On the right of a drone's camera mount, this arm links five soft damping balls to an upright post behind the camera. Take the crossing of the camera's roll and tilt axes as datum: x outward, y toward the tail, z up. The balls hang at x = 45, y = -30, -10, 28, 66 and 86. Their 9 mm necks snap into a panel about 1.5 mm thick, with its top at z = 96.4. The post's side face is at x = 25.4, from y = 117.9 to 130.6, with 3.3 mm holes at y = 124.3 and z = 55, 69 and 83. Forward of y = 50 the camera swings up to z = 87, and just ahead of the post a rolling yoke reaches up to z = 40 at x = 26. A screw above, at (39.5, 43.9), needs a 2.5 mm key from below. A landing puts 3.2 N on each ball. Yearly need: 100.

The balls need a level shelf and the post an upright face, so one bend in 1.52 mm 5052-H32 sheet gives both. It is laser-cut and anodised.

- The shelf reaches out to x = 55 and from y = -40 back to the post, with five 9 mm holes for the balls.
- The web is only 8 mm deep in front, since the camera swings close below. Behind y = 56 it deepens to a gusset that reaches down to z = 48 at the post and clears the yoke.
- Three rivets join the gusset to the post. A 22 mm hole lightens it.
- A 5 mm hole in the shelf lets the key reach the screw above.

The weakest place is where the gusset begins. Three balls bend it with 3.2 × (86 + 66 + 28) = 580 N mm. The shallow angle section has a modulus of about 26 mm³, which gives 22 MPa.

The part in build123d (millimetres):

```python
"""Right hanger arm: the left one, mirrored. The origin is where the camera's axes cross; outward is -x here."""

from build123d import *

RIVET_HOLE = 3.3
PLATE_T = 1.6
LEG_Y, LEG_T = 55, 6.35
THIN, THICK = 1.52, 1.9  # sheet gauges
BEND_R = 2
BEAM_T = THICK
BEAM_Y = LEG_Y - LEG_T / 2
RAIL_PITCH = 60
RAIL_Z = 234
GROMMET_LIP = 2
RAIL_CLAMP_T = 8
RAIL_CLAMP_DOWN = 12
RAIL_CLAMP_SCREW_X = 9.5
RAIL_CLAMP_Y = BEAM_Y - BEAM_T - GROMMET_LIP - RAIL_CLAMP_T / 2  # y of the screw above
ISOLATOR_W = 110
ISOLATOR_CORNER = 8
ISOLATOR_Z = RAIL_Z - RAIL_CLAMP_DOWN - PLATE_T
DAMPER_X, DAMPER_Y, DAMPER_ROWS = 45, 28, (-58, -38, 0, 38, 58)
DAMPER_H = 14
DAMPER_NECK = 9
GIMBAL_Z = 110
DRIVE_H = 26
ACCESS_HOLE = 5  # passes the 2.5 mm key
YOKE_Y = 90
HANGER_Y = YOKE_Y + THICK + DRIVE_H
HANGER_TOP = ISOLATOR_Z - DAMPER_H - GIMBAL_Z
HANGER_W = 50.8
HANGER_D = 12.7
HANGER_BACK_Y = HANGER_Y + HANGER_D
HANGER_RIVETS = [(HANGER_Y + HANGER_D / 2, z) for z in (55, 69, 83)]
HANGER_ARM_DEPTH, GUSSET_Y, GUSSET_Z, GUSSET_CORNER, GUSSET_WINDOW = 8, 56, 48, 3, (101, 75, 22)  # shallow where the camera swings under it


def corners(x, y):
    return [(sx * x, sy * y) for sy in (-1, 1) for sx in (-1, 1)]


def sheet_bend(plane, thickness, width):
    """A quarter bend about the plane's y axis, from its +x round to its +z, width wide and centred."""
    with BuildPart() as bend:
        with BuildSketch(plane):
            with Locations((BEND_R + thickness / 2, 0)):
                Rectangle(thickness, width)
        revolve(axis=Axis(plane.origin, -plane.y_dir), revolution_arc=90)
    return bend.part


RAIL_CLAMP_SCREWS = [(x + side * RAIL_CLAMP_SCREW_X, y) for x, y in corners(RAIL_PITCH / 2, RAIL_CLAMP_Y) for side in (-1, 1)]
DAMPERS = [(side * DAMPER_X, DAMPER_Y + y) for y in DAMPER_ROWS for side in (-1, 1)]


def make_left_hanger_arm():
    """Its shelf hangs on five damping balls; its upright web deepens to a gusset at the hanger."""
    bend_x, bend_z, edge = HANGER_W / 2 + THIN + BEND_R, HANGER_TOP - THIN - BEND_R, ISOLATOR_W / 2
    front, shoulder, back = DAMPERS[0][1] - edge + DAMPER_X, DAMPERS[-1][1] + edge - DAMPER_X, HANGER_BACK_Y
    under = HANGER_TOP - HANGER_ARM_DEPTH
    with BuildPart() as arm:
        with BuildSketch(Plane.XY.offset(HANGER_TOP)) as shelf:
            Polygon((bend_x, front), (edge, front), (edge, shoulder), (bend_x + HANGER_ARM_DEPTH, back), (bend_x, back), align=None)
            fillet([v for v in shelf.vertices() if v.X > bend_x + 1], ISOLATOR_CORNER)
            with Locations([(x, y) for x, y in DAMPERS if x > 0]):
                Circle(DAMPER_NECK / 2, mode=Mode.SUBTRACT)
            with Locations(max(RAIL_CLAMP_SCREWS)):  # the key reaches the screw above
                Circle(ACCESS_HOLE / 2, mode=Mode.SUBTRACT)
        extrude(amount=-THIN)
        add(sheet_bend(Plane((bend_x, (front + back) / 2, bend_z), x_dir=(-1, 0, 0), z_dir=(0, 0, 1)), THIN, back - front))
        with BuildSketch(Plane.YZ.offset(HANGER_W / 2)) as web:
            Polygon((front, bend_z), (front, under), (GUSSET_Y, under), (HANGER_Y, GUSSET_Z), (back, GUSSET_Z), (back, bend_z), align=None)
            fillet([v for v in web.vertices() if v.Y < bend_z - 1], GUSSET_CORNER)
            with Locations(GUSSET_WINDOW[:2]):
                Circle(GUSSET_WINDOW[2] / 2, mode=Mode.SUBTRACT)
            with Locations(HANGER_RIVETS):
                Circle(RIVET_HOLE / 2, mode=Mode.SUBTRACT)
        extrude(amount=THIN)
    return arm.part


with BuildPart() as arm:
    add(make_left_hanger_arm())
    mirror(about=Plane.YZ, mode=Mode.REPLACE)

result = arm.part
```
